People set a laboratory shaker's speed and running time with two identical controls, often in wet gloves. Design the piece they grip. Heights are from the control panel's face.

- Shaft: 6 mm, flatted to 4.5 mm, tip at 10 mm. The flat faces away from the pointing direction.
- Around the shaft, a nut 14 mm across flats reaches 2 mm, and a 10 mm threaded bush reaches 2.8 mm.
- Scale marks start 21.5 mm from the axis and must stay visible; the setting must be readable.
- Torque: up to 80 N mm, over a turn of 325°.
- It must pull off for service, without a visible screw.
- Soapy water and 70% ethanol.
- 2,000 a year, two per machine.

At 33 mm across, 80 N mm needs only about 2.4 N from each of two fingers. Twelve tapered ribs give wet gloves a hold. A skirt 36 mm across stays 3.5 mm inside the scale, and a raised pointer on top shows the setting.

It is moulded in ABS as a shell with walls of about 2 mm, so the top doesn't sink. The hollow clears the nut. The hub starts 3.6 mm above the knob's lower edge, which itself rides 0.6 mm off the panel, so it passes the threaded bush by 1.4 mm.

The hub's bore is D-shaped and 0.27 mm larger all round than the shaft. That leaves room for a bought spring clip, which grips the shaft without a screw and lets the knob pull off. The bore ends where the shaft's tip sets the knob's height. Ribs, hub and bore all lie along the mould's pull.

The model, in CadQuery:

```python
"""Knob. z = 0 is its lower edge, 0.6 mm above the panel's face."""

import math

import cadquery as cq

DRAFT = 1
KNOB_D, KNOB_SKIRT_D, KNOB_H, KNOB_Z, KNOB_RIBS = 33, 36, 12, 0.6, 12
SHAFT_FLAT = 1.5
SHAFT_TOP = 10
HUB_Z, KNOB_CLIP_T = 3.6, 0.3


def revolved(outline):
    """A solid of revolution about z, from (radius, z) corners."""
    return cq.Workplane("XZ").polyline(outline).close().revolve(360, (0, 0, 0), (0, 1, 0))


def d_section(z, grip=0):
    """The 6 mm shaft, its flat opposite the pointer."""
    radius, flat = 3 - grip, SHAFT_FLAT - grip
    x = math.sqrt(radius**2 - flat**2)
    return (
        cq.Workplane("XY", origin=(0, 0, z))
        .moveTo(-x, -flat)
        .threePointArc((0, radius), (x, -flat))
        .close()
    )


r, seat = KNOB_D / 2, SHAFT_TOP - KNOB_Z
knob = revolved(
    [(0, 0), (KNOB_SKIRT_D / 2, 0), (KNOB_SKIRT_D / 2 - 0.1, 1.5), (r, 2.5), (r - 0.7, KNOB_H), (0, KNOB_H)]
)
knob = knob.edges(">Z").fillet(1)

rib = cq.Solid.makeCone(1.2, 0.6, KNOB_H / 2)
ribs = (
    cq.Workplane("XY", origin=(0, 0, 1.2))
    .polarArray(r - 0.5, 0, 360, KNOB_RIBS)
    .eachpoint(lambda loc: rib.moved(loc))
)
knob = knob.union(ribs)

# pointer
pointer = cq.Workplane("XY", origin=(0, 7.5, KNOB_H)).slot2D(2 * (14 - 7.5) + 1.5, 1.5, 90).extrude(0.6)
knob = knob.union(pointer)

knob = knob.cut(revolved([(0, 0), (r - 2, 0), (r - 2.7, KNOB_H - 2), (0, KNOB_H - 2)]))

# hub
knob = knob.union(d_section(KNOB_H - 2, -1.6).extrude(HUB_Z + 2 - KNOB_H, taper=DRAFT / 2))
knob = knob.cut(d_section(0, 0.03 - KNOB_CLIP_T).extrude(seat))

result = knob
```
